Each arm of a six-rotor drone needs a beam between its folding root and its motor mount. Measure from the fold's pivot, outward along the beam.
- The root has a round bore of 18.05 mm from 5 to 25 mm, slit from its mouth and pinched onto the beam by a collar. An M2.5 screw enters it from below at 11 mm, and its tip keys the beam.
- The motor mount clamps the same diameter from 132 to 159 mm, where a wall ends the room. A 2.5 mm pin stands up from below at 149 mm.
- The motor pulls upward with 12 N at 197 mm.
- Three motor leads, 2 mm each, run inside with about 20 mm of slack lying in waves.
- The maker has no carbon fibre. Outdoor use in dry weather.
- 1,200 a year.

Both clamps ask for 18 mm outside. A wall of 1.5 mm leaves a 15 mm bore, enough for three leads with their slack in waves.

Bending is greatest where the beam leaves the root: 12 N x 172 mm = 2.1 N m, which is 7 MPa in this section. The key hole at 11 mm lies in the lower wall, the stretched side. Even if the whole moment reached it and the hole's edge tripled the stress, it would see under 25 MPa. Phenolic laminate tube bears that, and the shop can saw it.

The length is 153 mm, which leaves 0.5 mm at each end, so the clamps hold the tube and the end walls never do. The two key holes are 2.6 mm and go through the lower wall only. They are drilled in one jig, because their line decides whether the motor stands square to the fold.

The part in CadQuery (millimetres):

```python
"""Arm tube. x runs outward from its inner end, 5.5 from the fold's pivot; z is up from the tube's axis."""

import cadquery as cq

PIN_PLAY = 2.6
TUBE_D = 18
TUBE_END_GAP = 0.5
TUBE_WALL = 1.5
SOCKET_FLOOR = 5
SOCKET_KEY_X = 11
MOTOR_X = 197  # from the pivot, along the tube
BOX_HALF_L = 38
MOUNT_PIN = 10
TUBE_X = SOCKET_FLOOR + TUBE_END_GAP
ARM_L = MOTOR_X - BOX_HALF_L - TUBE_END_GAP - TUBE_X

ARM_KEYS = (SOCKET_KEY_X - TUBE_X, ARM_L + TUBE_END_GAP - MOUNT_PIN)

tube = (
    cq.Workplane("YZ")
    .circle(TUBE_D / 2)
    .circle(TUBE_D / 2 - TUBE_WALL)
    .extrude(ARM_L)
)
bores = (
    cq.Workplane("XY")
    .pushPoints([(x, 0) for x in ARM_KEYS])
    .circle(PIN_PLAY / 2)
    .extrude(-TUBE_D)
)

result = tube.cut(bores)
```
